A guide plate on a handling module is turned a few degrees by an M8 flanged button screw in its edge. Please design the anchor that holds the screw's head in place lengthwise, so that turning the screw moves the plate.

The screw lies parallel to the base's face, its axis 11 mm above it. Its flange is 17.8 mm across and 1.5 mm thick; the domed head beyond it starts at 13.2 mm across. The anchor sits in a plain 8 mm through hole in the 20 mm base, right under the flange. As the plate is set, the screw swings 5° either way, and the anchor must follow. The flange also shifts up to 4.6 mm sideways over the hole, and the anchor must let it.

The force is that of a hand key; reckon with 500 N along the screw. Once set, other screws clamp the plate. We need 600 a year.

The anchor has to turn, so a round stud in the 8 mm hole does the job: a 7.95 mm shank, 10 mm long, under a 16 mm head. With the screw's flange above it, it can't climb out, so it needs no fixing of its own. At 500 N the shank sees about 10 MPa in shear, so I turn it from free-cutting steel and blacken it.

A slot across the head takes the flange, and is open at both ends so that the flange can slide along it. The flange's lowest point is 11 − 8.9 = 2.1 mm above the base. The slot's floor is at 1.7 mm and the head's top at 3.9 mm, so 1.8 mm of flange is caught. A taller head catches more, but the dome's lowest point is only 11 − 6.6 = 4.4 mm above the base. With a top at 5.3 mm, 0.9 mm higher than that, the dome rides up on the slot's edge before the flange meets the wall when the setting is reversed. At 3.9 mm the head clears the dome by 0.5 mm, and still by 0.1 mm if the stud lifts the 0.4 mm that the flange allows.

The slot is 3 mm wide for a 1.5 mm flange. That leaves lost motion when the setting is reversed, which is harmless since the plate is clamped afterwards.

CAD program (build123d, mm):

```python
"""Slotted stud."""

from build123d import *

BREAK = 0.5
STUD_D = 16
STUD_H = 3.9  # stays below the dome of the screw's head
STUD_SLOT = 3
STUD_SLOT_DEPTH = 2.2
STUD_SHANK = 7.95
STUD_LENGTH = 10
HIGH = (Align.CENTER, Align.CENTER, Align.MAX)


def half_section(points):
    """The sketch of a turned piece, from (radius, z) points."""
    with BuildSketch(Plane.XZ, mode=Mode.PRIVATE) as sketch:
        with BuildLine():
            Polyline(*points, close=True)
        make_face()
    return sketch.sketch


STUD_PROFILE = [(0, -STUD_LENGTH), (STUD_SHANK / 2 - BREAK, -STUD_LENGTH), (STUD_SHANK / 2, 1 - STUD_LENGTH), (STUD_SHANK / 2, 0),
                (STUD_D / 2, 0), (STUD_D / 2, STUD_H - BREAK), (STUD_D / 2 - BREAK, STUD_H), (0, STUD_H)]

with BuildPart() as stud:
    revolve(half_section(STUD_PROFILE), Axis.Z)
    with Locations((0, 0, STUD_H)):
        Box(STUD_SLOT, 2 * STUD_D, STUD_SLOT_DEPTH, align=HIGH, mode=Mode.SUBTRACT)

result = stud.part
```
